The last gear of a small train turns the worm that swings an exhibition arm. It meshes with a brass gear of module 0.6 and 38 teeth, 20° pressure angle, 23.4 mm from its own axis, and sits on a 6 mm shaft whose flat lies 2.5 mm from the centre; between the bracket and the cover it has 6.9 mm of room along the shaft. It passes 0.27 N·m at about 68 rpm, in both directions, in grease, and must slide onto the shaft by hand; one a year.

The centre distance settles the tooth count: 2 × 23.4 / 0.6 − 38 = 40 teeth, 24 mm at the pitch circle.

At 0.27 N·m the teeth carry 0.27 / 0.012 = 22 N. With 6 mm of width, the stress at the tooth's root is about 22 / (6 × 0.6 × 0.39) = 16 MPa, so free-cutting brass is ample and hobs cleanly. The 6 mm also leaves 0.9 mm of play in the room along the shaft.

The flat carries the torque, so there is no hub and no set screw, for which this space has no room anyway. The bore is broached to the shaft's shape with 0.04 mm of play in diameter, enough to slide on by hand. Bracket and cover keep the wheel from walking off. The teeth are cut 0.1 mm thin for backlash, since the train reverses and must not bind.

CAD program (CadQuery, mm):

```python
"""Train wheel."""

import math
import cadquery as cq


def polar(radius, angle, centre=(0, 0)):
    return centre[0] + radius * math.cos(math.radians(angle)), centre[1] + radius * math.sin(math.radians(angle))


BACKLASH = 0.1
ROD_D = 6
ROD_FLAT = 2.5
TRAIN_MODULE = 0.6
TRAIN_TEETH = (18, 38, 40)
TRAIN_W = 6
TRAIN_PIN_D = 4


def gear_teeth(module, teeth, plane="XY", pressure_angle=20):
    """The outline of an involute gear, with a tooth on the x axis."""
    pitch, pressure = module * teeth / 2, math.radians(pressure_angle)
    base, root, tip = pitch * math.cos(pressure), pitch - 1.25 * module, pitch + module
    involute = lambda r: math.tan(math.acos(base / r)) - math.acos(base / r)
    half = lambda r: math.degrees((math.pi * module - 2 * BACKLASH) / 4 / pitch + involute(pitch) - involute(max(r, base)))
    start = max(base, root)
    outline = cq.Workplane(plane).moveTo(*polar(root, -half(root)))
    for middle in (360 / teeth * k for k in range(teeth)):
        flank = lambda r, side: polar(r, middle + side * half(r))
        if root < base:
            outline = outline.lineTo(*flank(base, -1))
        outline = (
            outline
            .threePointArc(flank((start + tip) / 2, -1), flank(tip, -1))
            .threePointArc(polar(tip, middle), flank(tip, 1))
            .threePointArc(flank((start + tip) / 2, 1), flank(start, 1))
        )
        if root < base:
            outline = outline.lineTo(*flank(root, 1))
        outline = outline.threePointArc(
            polar(root, middle + 180 / teeth), polar(root, middle + 360 / teeth - half(root))
        )
    return outline.close()


def flatted_bore(d, flat, plane="XY"):
    y = math.sqrt((d / 2) ** 2 - flat ** 2)
    return cq.Workplane(plane).moveTo(flat, y).threePointArc((-d / 2, 0), (flat, -y)).close()


teeth = TRAIN_TEETH[2]
flat = True

gear = gear_teeth(TRAIN_MODULE, teeth).extrude(TRAIN_W)
if flat:
    gear = gear.cut(flatted_bore(ROD_D + 0.04, ROD_FLAT + 0.02).extrude(TRAIN_W))
else:
    gear = gear.faces(">Z").workplane(origin=(0, 0, 0)).hole(TRAIN_PIN_D + 0.05)

result = gear
```
